Power and signal wires leave a tube in a robot's turret and run up a wall to a clamp, twisting as the robot turns ±170°. They must lie loose, yet be shielded from dust and touch. Datum: on the wall; h up, s sideways, d out from the wall; mm.

- Tube mouth: 72 across with its bush, at s 0, d 56, top at h 6.
- Clamp: begins at h 222; it holds a 17 bundle at s 9, d 29.5.
- Wall threads: M5 at h 140, s −34, and at h 168, s 42.
- Floor boss: upright M5 at s 0, d 112, its top at h 6.
- Opening in the wall, into the hollow casting: s −37 to 27, h 23 to 93, corners 20 in radius. The cover has to shut it.
- The wires carry 200 V, so the material must not feed a flame.
- Removed for wiring work, with the clamp closed. A lid over the floor boss, from d 96 outward at h 93, comes off first.
- 300 needed yearly.

A tapering hood follows the wires from the wide tube to the narrow clamp. It is moulded in flame-retardant ABS with 2.5 mm walls.

At its foot it is 86 mm wide and 99 mm deep, which leaves 2 mm or more round the bush. At the top it is 44 × 48 mm. The sides lean 1.4°, so it draws straight off the core, away from the wall.

Every opening follows that draw. The bundle leaves through a notch cut 41 mm deep from the wall side, with 2.5 mm to spare on each side of the wires; the cover therefore lifts off with the clamp closed. The floor screw sits in a forked tab, 3.5 mm thick and open outward, since a closed upright hole would need a slide in the mould. Two ears carry the wall screws outside the hood.

The taper alone wouldn't quite shut the opening in the wall: from h 44 to 87 the hood's side toward −s runs inside the opening's edge, and would leave a slit up to 4 mm wide for dust. A flat lip along that rim covers it. The lip is 2.5 mm thick, runs from h 40 to 95, and laps 8 mm onto the wall beyond the opening's edge.

The model, in FreeCAD:

```python
"""Trunk cover. Houses the loose wires that twist as the robot turns, and roofs the cable tube; open at its foot.

Drawn with its wall side down, from the brief's datum: x is h, y is s and z is d.
"""

import math
import FreeCAD as App
import Part
from FreeCAD import Vector


def drafted(length, taper):
    return length * math.tan(math.radians(taper))


CLEARANCE = {3: 3.4, 4: 4.5, 5: 5.5, 6: 6.6, 8: 9, 10: 11, 12: 13.5, 16: 17.5}  # ISO 273 medium
DRAFT = 1
SHUT_OFF = 3
INSIDE_R = 1.25
TRUNK_D = 17
LID_WALL = 2.5
DOME_Z = 246
COLUMN_X = 58
TURRET_CLAMP = Vector(39, 9, 477)
TRUNK_FACE = Vector(COLUMN_X - 2, 0, DOME_Z + 1)  # the wall, in the robot's own axes, where z is up
TRUNK_COVER = ((0, -43, 43, 99, 30), (218, -13, 31, 48, 14))  # at its foot and top: height, sides, depth, corner
TRUNK_COVER_LIP = (40, 95, -45, -20, 3)  # laps over the edge of the wall's opening, where the side runs inside it: h, s, corner
TRUNK_COVER_HOLES = ((140, -34), (168, 42))  # at the wall's threads: h, s
TRUNK_FOOT_TAP, TRUNK_FOOT_T = Vector(-56, 0, DOME_Z + 7), 3.5  # upright, so that drill and driver come from above


def outline(x, *corners):
    """A closed wire across x, through corners (y, z) or (y, z, fillet radius)."""
    points = [Vector(x, corner[0], corner[1]) for corner in corners]
    bends = []
    for i, corner in enumerate(corners):
        point = points[i]
        if len(corner) == 3 and corner[2]:
            radius = corner[2]
            a = (points[i - 1] - point).normalize()
            b = (points[(i + 1) % len(points)] - point).normalize()
            half = a.getAngle(b) / 2
            reach = radius / math.tan(half)
            middle = point + (a + b).normalize() * (radius / math.sin(half) - radius)
            bends.append((point + a * reach, middle, point + b * reach))
        else:
            bends.append((point,))
    edges = []
    for bend, following in zip(bends, bends[1:] + bends[:1]):
        if len(bend) == 3:
            edges.append(Part.Arc(*bend).toShape())
        edges.append(Part.LineSegment(bend[-1], following[0]).toShape())
    return Part.Wire(edges)


def prism(points, way):
    return Part.Face(Part.makePolygon(points + points[:1])).extrude(way)


def boss(u0, u1, v0, v1, radius, height):
    """A drafted block with round corners, which stands on z = 0."""
    d = drafted(height, DRAFT)
    a0, a1, b0, b1 = u0 + radius, u1 - radius, v0 + radius, v1 - radius
    along_y = prism([Vector(u0, b0, 0), Vector(u1, b0, 0), Vector(u1 - d, b0, height), Vector(u0 + d, b0, height)],
                    Vector(0, b1 - b0, 0))
    along_x = prism([Vector(a0, v0, 0), Vector(a0, v1, 0), Vector(a0, v1 - d, height), Vector(a0, v0 + d, height)],
                    Vector(a1 - a0, 0, 0))
    corners = []
    for turn, x, y in ((0, a1, b1), (90, a0, b1), (180, a0, b0), (270, a1, b0)):
        corner = Part.makeCone(radius, radius - d, height, Vector(0, 0, 0), Vector(0, 0, 1), 90)
        corner.rotate(Vector(0, 0, 0), Vector(0, 0, 1), turn)
        corner.translate(Vector(x, y, 0))
        corners.append(corner)
    return along_y.multiFuse([along_x] + corners).removeSplitter()


def trunk_cover_foot():
    """A forked tab that lies on the floor boss."""
    root, screw, r = TRUNK_COVER[0][3] - 3, TRUNK_FACE.x - TRUNK_FOOT_TAP.x, CLEARANCE[5] / 2
    half = [(11, root), (10, screw + 8, 3), (r + 0.3, screw + 8, 1), (r, screw - r - 1, r - 0.2)]
    sole = TRUNK_FOOT_TAP.z - TRUNK_FACE.z
    fork = outline(sole, *half, *((-y, *rest) for y, *rest in half[::-1]))
    foot = Part.Face(fork).extrude(Vector(TRUNK_FOOT_T + 1, 0, 0))
    # the drafted back
    low, high = root - 5, screw + 15
    back = [sole + TRUNK_FOOT_T - drafted(z - (screw - r - 1), DRAFT) for z in (low, high)]
    keep = prism([Vector(sole - 1, -20, low), Vector(back[0], -20, low), Vector(back[1], -20, high), Vector(sole - 1, -20, high)],
                 Vector(0, 40, 0))
    return foot.common(keep)


def trunk_cover_skin(wall=0):
    sections = []
    for x, near, far, depth, r in TRUNK_COVER:
        lean = depth / 40
        below = lean / (depth - wall)  # the sides run on to z = -1, and are trimmed at z = 0
        sections.append(outline(x, (near + wall - below, -1), (far - wall + below, -1),
                                (far - wall - lean, depth - wall, r - wall), (near + wall + lean, depth - wall, r - wall)))
    skin = Part.makeLoft(sections, True, True)

    x0, x1, d = -10 * wall, TRUNK_COVER[1][0] - wall, drafted(110, SHUT_OFF)
    skin = skin.common(prism([Vector(x0, -60, 0), Vector(x1, -60, 0), Vector(x1 - d, -60, 110), Vector(x0 + d, -60, 110)],
                             Vector(0, 120, 0)))
    end = max(skin.Faces, key=lambda face: face.CenterOfMass.x)
    skin = skin.makeFillet(INSIDE_R + LID_WALL - wall, [e for e in end.Edges if e.CenterOfMass.z > 0.1])

    if not wall:
        bosses = []
        for x, y in TRUNK_COVER_HOLES:
            middle = y - math.copysign(7, y)
            bosses.append(boss(x - 8, x + 8, middle - 14, middle + 14, 6, LID_WALL))
        bosses.append(boss(*TRUNK_COVER_LIP, LID_WALL))
        joined = skin.multiFuse(bosses).removeSplitter()
        # where the bosses meet the sides
        joints = [e for e in joined.Edges if 0.1 < e.CenterOfMass.z < LID_WALL + 0.1
                  and skin.distToShape(Part.Vertex(e.CenterOfMass))[0] < 0.01]
        skin = joined.makeFillet(INSIDE_R, joints)

        skin = skin.fuse(trunk_cover_foot()).removeSplitter()
        # the foot's back, where it meets the roof
        sole = TRUNK_FOOT_TAP.z - TRUNK_FACE.z
        joints = [e for e in skin.Edges if sole + 2 < e.CenterOfMass.x < sole + TRUNK_FOOT_T + 1
                  and abs(e.CenterOfMass.y) < 1 and TRUNK_COVER[0][3] - 5 < e.CenterOfMass.z < TRUNK_COVER[0][3]]
        skin = skin.makeFillet(INSIDE_R, joints)
    return skin


cover = trunk_cover_skin().cut(trunk_cover_skin(LID_WALL))

# the cable tube's way in
y, half, d = TURRET_CLAMP.y, (TRUNK_D + 6) / 2, drafted(41, DRAFT)
notch = outline(TRUNK_COVER[1][0] - 8, (y - half, 0), (y + half, 0), (y + half - d, 41, INSIDE_R), (y - half + d, 41, INSIDE_R))
cover = cover.cut(Part.Face(notch).extrude(Vector(16, 0, 0)))

for x, y in TRUNK_COVER_HOLES:
    cover = cover.cut(Part.makeCylinder(CLEARANCE[5] / 2, LID_WALL + 1.5, Vector(x, y, -0.5)))

result = cover
Part.show(result)
```
